Bodywork is needed for the left side and rear left corner of an indoor vehicle, 300 a year.

Origin on the floor under the centre, x to the left, y rearwards. The outside runs along x 275, turns through 70 degrees at radius 85 from y 371, then follows a 5 mm flat and an arc of radius 450. The front skirt ends at y -366.4 and the rear panel at x 123, y 476; both have edges from z 34 to 204.

- The drive wheel's screw heads reach x 269.
- The rear castor's wheels swivel out to x 271 at y 305, near the lower edge.
- A light 13 mm high, centred at z 145, has round ends, with their centres on the side 52 mm ahead of the corner and on the large arc 7 degrees past the 5 mm flat.
- A rubber flap, centred at y -42 and 204 mm wide, is bonded inside the lower edge and hangs below it.

Brackets inside carry it, but there are none beside the drive wheel, from y -333 to 71. It gets knocks from feet and trolleys.

The drive wheel leaves 6 mm to the outline, so thin sheet is the answer: 2 mm 5052 keeps 4 mm clear there, and 2 mm at the castor. It is laser-cut flat and rolled round the rear corner, and it takes the welded brackets well.

It starts at y -365.6 and ends just short of the rear panel, with seams of 0.8 mm at both ends. Top and bottom edges line up with the neighbours at z 204 and 34. Between y -325 and 257 the lower edge is raised by 2 mm, with short slopes at both ends.

The light's slot is 13.6 mm high with round ends, so a 13 mm lens has 0.3 mm of glue all round. It follows the corner, and is cut while the sheet is flat. The flap needs only a plain inner face to bond to, so the side has no visible screws.

Beside the drive wheel the sheet is free for 404 mm, and about 100 N half way bends it by 4 mm. Bare metal would then scrape on the turning screw heads, so the inside is lined with 0.5 mm self-adhesive UHMW polyethylene, on which the domed heads slide. If a knock of 300 N presses wholly on them, friction of 0.2 gives 60 N at their radius of 83 mm, or 5 N m, and the wheel's motor has 20 N m.

The lining runs from y -225 to -35 and from the lower edge up to z 197, because the suspension lifts the heads to z 196. It goes on after the paint and the flap, and covers the flap's bonded edge down to z 28, with a primer on the rubber. The sheet's lower edge is deburred round, as the heads pass below it. All this leaves 3.5 mm to the heads, but 1.5 mm at the flap, which is 2 mm thick inside; there about 40 N makes them touch. The lining wears, and has to be renewed before metal shows.

The part in CadQuery (millimetres):

```python
"""Left skirt."""

import math
import cadquery as cq

GLUE_GAP = 0.3


def sin(degrees):
    return math.sin(math.radians(degrees))


def cos(degrees):
    return math.cos(math.radians(degrees))


LENGTH, WIDTH = 960, 550
BOW_R, BOW_ANGLE, CORNER_R = 450, 20, 85
LINK = 5  # flat between two rolled bends
END_FLAT = WIDTH - 2 * (BOW_R * sin(BOW_ANGLE) + LINK * cos(BOW_ANGLE) + CORNER_R * (1 - sin(BOW_ANGLE)))
CORNER_Y = LENGTH / 2 - BOW_R * (1 - cos(BOW_ANGLE)) - LINK * sin(BOW_ANGLE) - CORNER_R * cos(BOW_ANGLE)
SKIRT_T, SKIRT_BOTTOM, SKIRT_TOP = 2, 34, 204
FRONT_SEAM, SEAM = -366, 0.8
PANEL_ANGLE = 8
RELIEF_FROM, RELIEF_TO, RELIEF = -325, 257, 2
LENS_H = 13
LENS_FROM = 13
REAR_LENS_Z = 145
REAR_LENS_LEG = 52

# A strip is (start, heading, folds); a fold is a length, or (angle, radius); the metal lies on its left


def stations(strip, inset=0):
    """Point and heading at the ends and the middle of every fold, on a line that runs inset to the left."""
    (x, y), heading, folds = strip
    found = [(x, y, heading)]
    for fold in folds:
        if isinstance(fold, tuple):
            angle, reach = fold[0] / 2, 2 * fold[1] * sin(fold[0] / 4)
        else:
            angle, reach = 0, fold / 2
        for _ in range(2):
            x += reach * cos(heading + angle / 2)
            y += reach * sin(heading + angle / 2)
            heading += angle
            found.append((x, y, heading))
    return [((x - inset * sin(h), y + inset * cos(h)), h) for x, y, h in found]


def trace(outline, points, folds):
    for fold, middle, end in zip(folds, points[1::2], points[2::2]):
        if isinstance(fold, tuple):
            outline = outline.threePointArc(middle, end)
        else:
            outline = outline.lineTo(*end)
    return outline


def band(strip, near, far):
    """The section of a folded strip, between two insets."""
    folds = strip[2]
    out = [point for point, _ in stations(strip, near)]
    back = [point for point, _ in stations(strip, far)][::-1]
    outline = trace(cq.Workplane("XY").moveTo(*out[0]), out, folds)
    return trace(outline.lineTo(*back[0]), back, folds[::-1]).close()


CORNER = (90 - BOW_ANGLE, CORNER_R)
SIDE_FROM = FRONT_SEAM + SEAM / 2
SIDE_SKIRT = (
    (WIDTH / 2, SIDE_FROM),
    90,
    [CORNER_Y - SIDE_FROM, CORNER, LINK, (BOW_ANGLE - PANEL_ANGLE - math.degrees(SEAM / BOW_R), BOW_R)],
)


def corner_run(start, folds):
    """A run along the outline, from an angle on the left bow on through the corner."""
    return (
        (END_FLAT / 2 + BOW_R * sin(start), BOW_R * (1 - cos(start)) - LENGTH / 2),
        start,
        [(BOW_ANGLE - start, BOW_R), LINK, *folds],
    )


REAR_LIGHT = corner_run(LENS_FROM, [CORNER, REAR_LENS_LEG])


def light_slot(run, height):
    """A round-ended slot that follows a run, square to the skirt."""
    slot = band(run, -3, 6).extrude(height / 2, both=True)
    marks = stations(run, -3)
    for (x, y), heading in (marks[0], marks[-1]):
        plane = cq.Plane(origin=(x, y, 0), xDir=(0, 0, 1), normal=(-sin(heading), cos(heading), 0))
        slot = slot.union(cq.Workplane(plane).circle(height / 2).extrude(9))
    return slot


HEM = SKIRT_BOTTOM + RELIEF


def side_outline(rear):
    """A side skirt seen from the side, in y and z."""
    return (
        cq.Workplane("YZ")
        .polyline([
            (SIDE_FROM, SKIRT_TOP),
            (SIDE_FROM, SKIRT_BOTTOM),
            (RELIEF_FROM, SKIRT_BOTTOM),
            (RELIEF_FROM + RELIEF, HEM),
            (RELIEF_TO - RELIEF, HEM),
            (RELIEF_TO, SKIRT_BOTTOM),
            (rear, SKIRT_BOTTOM),
            (rear, SKIRT_TOP),
        ])
        .close()
    )


rear_slot = (
    light_slot(REAR_LIGHT, LENS_H + 2 * GLUE_GAP)
    .rotate((0, 0, 0), (1, 0, 0), 180)
    .translate((0, 0, REAR_LENS_Z))
)

result = (
    band(SIDE_SKIRT, 0, SKIRT_T)
    .extrude(SKIRT_TOP)  # lined inside with 0.5 mm polyethylene beside the drive wheel
    .intersect(side_outline(LENGTH / 2).extrude(WIDTH))
    .cut(rear_slot)
)
```
